Two DN250 vacuum flanges close on an O-ring. This ring sits inside the O-ring, carries it, centres the flanges and sets how far they close.

- Flange recesses: 261 mm diameter, 4.5 mm deep, one on each side.
- Flange faces when closed: 3.9 mm apart, symmetrical about the ring's mid-plane.
- O-ring: 258 x 5.3 mm free, held on the mid-plane with 2 to 5% stretch. Its cord is then 5.2 mm thick.
- The flanges must be centred before they touch rubber.
- Loads: 16 kN on the stop; 54 N hoop compression from air pressing on the O-ring.
- Clear bore: at least 250 mm.
- Vacuum and mildly corrosive gas, up to 150 °C. No air may stay trapped behind the O-ring.
- Shop limits: lathe swing 280 mm; the bender takes no steel profiles.
- 2,000 a year.

Corrosive gas and vacuum call for stainless 304. With no way to bend a steel profile, the ring is turned on the end of a tube; its largest diameter, 269 mm, fits the swing.

The section is a T. The 3.9 mm web is the stop, and 16 kN on it gives only about 5 MPa. The band at the bore is 8 mm high, so each lip stands 2.05 mm above the web while the rubber stands 0.65 mm. The lips are 260.8 mm across, with 0.6 mm lead-ins at 30° to find the recess. The bore is 257 mm.

A concave seat of the free cord's radius, 0.5 mm deep with its root at 268 mm, stretches the O-ring by 3.8%. Small lands beside it avoid knife edges.

A 0.4 mm saw cut gives air behind the O-ring a way to the bore. The O-ring pulls it shut; the butted ends carry the 54 N but do not seal, so air can still pass slowly. The cut's edges are broken by 0.2 mm where the cord crosses.

CAD program (CadQuery, mm):

```python
"""Centering ring."""

from math import radians, tan
import cadquery as cq

RECESS_D = 261
LIP_PLAY = 0.2  # 0.3 once the joint has closed
HEIGHT = 8  # over both lips
WEB = 3.9  # the flanges' stop: squeezes the fitted cord by 25%
CORD = 5.3  # free: the flanges squeeze it along the axis, this ring only locates it
BORE_D = 257
SEAT_D = 268  # stretches the O-ring by 3.8%, and one at the top of its tolerance by 3%
SEAT_DEPTH = 0.5
LEAD_IN = 0.6  # guides each lip into its recess
LEAD_ANGLE = 30
ROOT_R = 0.2  # at the foot of each lip
EDGE_BREAK = 0.2
JOINT = 0.4  # sawn through the turned ring, drawn as cut; the O-ring pulls the ends together, and they butt under vacuum
BORE_R = BORE_D / 2
LIP_R = (RECESS_D - LIP_PLAY) / 2
LEAD_DROP = LEAD_IN * tan(radians(LEAD_ANGLE))
WEB_R = SEAT_D / 2 + SEAT_DEPTH
SEAT_X = (SEAT_D + CORD) / 2  # centre of the seat's arc

ring = (
    cq.Workplane("XZ")
    .moveTo(BORE_R, 0)
    .lineTo(BORE_R, HEIGHT / 2 - EDGE_BREAK)
    .lineTo(BORE_R + EDGE_BREAK, HEIGHT / 2)
    .lineTo(LIP_R - LEAD_DROP, HEIGHT / 2)  # lips
    .lineTo(LIP_R, HEIGHT / 2 - LEAD_IN)
    .lineTo(LIP_R, WEB / 2 + ROOT_R)
    .tangentArcPoint((ROOT_R, -ROOT_R))
    .lineTo(WEB_R - EDGE_BREAK, WEB / 2)  # web
    .lineTo(WEB_R, WEB / 2 - EDGE_BREAK)
    .lineTo(WEB_R, 0)
    .mirrorX()
    .revolve(360, (0, 0, 0), (0, 1, 0))
)

seat = (
    cq.Workplane("XZ")
    .moveTo(SEAT_X, 0)
    .circle(CORD / 2)
    .revolve(360, (0, 0, 0), (0, 1, 0))
)
ring = ring.cut(seat)

# butt joint
ring = ring.cut(cq.Workplane("XY").box(WEB_R, JOINT, HEIGHT, centered=(False, True, True)))

# its edges are broken where the cord crosses
cone = (CORD + JOINT) / 2 + EDGE_BREAK
cones = (
    cq.Workplane("XY")
    .polyline([(SEAT_X, -cone), (SEAT_X + cone, 0), (SEAT_X, cone)])
    .close()
    .revolve(360, (SEAT_X, 0, 0), (SEAT_X, 1, 0))
)
result = ring.cut(cones)
```
